- Base of an upholstered seat for users up to 120 kg on a training machine.
- It lies on two steel strips, each 44 mm wide and 240 mm long across the seat, with middles 200 mm apart.
- Each strip has two M8 screws from below, 90 mm to either side of the middle line.
- They enter T-nuts: flange 22 mm across and 1.5 mm thick, barrel 10 mm, 11.5 mm high overall.
- On top: 38 mm of glued foam. A vinyl cover is drawn round the edge and fixed underneath.
- Hand grips stand on both sides, 459 mm apart inside. The tube that joins them crosses behind the seat at the board's height, its front 70.3 mm behind the rear strip's middle.
- Load: 1,200 N anywhere, also on the front edge.
- 120 a year, indoors.

Plywood holds T-nuts and staples, and a router cuts it without tooling. The board is 379 mm long and widens from about 335 mm near the rear to just under 400 mm for the thighs, clear of the grips. Its rear edge lies 68 mm behind the rear strip's middle, which leaves 2.3 mm to the grips' tube for the 1 mm vinyl. All corners are well rounded so that the cover lies without folds.

The front edge overhangs its strip by 89 mm. With 1,200 N there, the bending is 107 N m. Even if only the 240 mm over the strip carry it, 12 mm plywood sees 19 MPa, which it can bear. The thickness also houses the 11.5 mm T-nut.

The T-nuts sit in the top face, so the screws pull them into the wood. Their 22.5 mm counterbores are 1.5 mm deep, which puts the flanges flush under the foam. The lower edge is rounded 3 mm where the vinyl turns under, so it isn't stretched over a sharp corner.

CAD program (build123d, mm):

```python
"""Seat board."""

from build123d import *

def less(point, origin):
    return point[0] - origin[0], point[1] - origin[1]


SEAT_OUTLINE = [(-138, 162, 40), (40, 199, 400), (241, 199, 55)]
BOARD_T = 12
BOARD_EDGE = 3
SEAT_BARS = (-70, 130)
BAR_BOLT_Y = 90
T_NUT = (22, 1.5, 10, 11.5)  # flange, its thickness, barrel, height
SIDES = (-1, 1)


def rounded(points, origin=(0, 0)):
    """A flat outline through (x, y) or (x, y, corner radius)."""
    with BuildSketch() as sketch:
        corners = [less(p, origin) for p in points]
        turn = sum(a[0] * b[1] - a[1] * b[0] for a, b in zip(corners, corners[1:] + corners[:1]))
        Polygon(*(corners if turn > 0 else corners[::-1]), align=None)
        for corner, p in zip(corners, points):
            if len(p) > 2 and p[2]:
                fillet(sketch.vertices().sort_by_distance(corner)[0], p[2])
    return sketch.sketch.faces()[0]


def pad_outline(half):
    return rounded([(x, -y, r) for x, y, r in half] + half[::-1])


half = SEAT_OUTLINE
bars = SEAT_BARS

with BuildPart() as board:
    extrude(pad_outline(half), BOARD_T)
    fillet(board.edges().group_by(Axis.Z)[0], BOARD_EDGE)
    with Locations(*[(x, s * BAR_BOLT_Y, BOARD_T) for x in bars for s in SIDES]):
        CounterBoreHole(T_NUT[2] / 2, T_NUT[0] / 2 + 0.25, T_NUT[1])

result = board.part
```
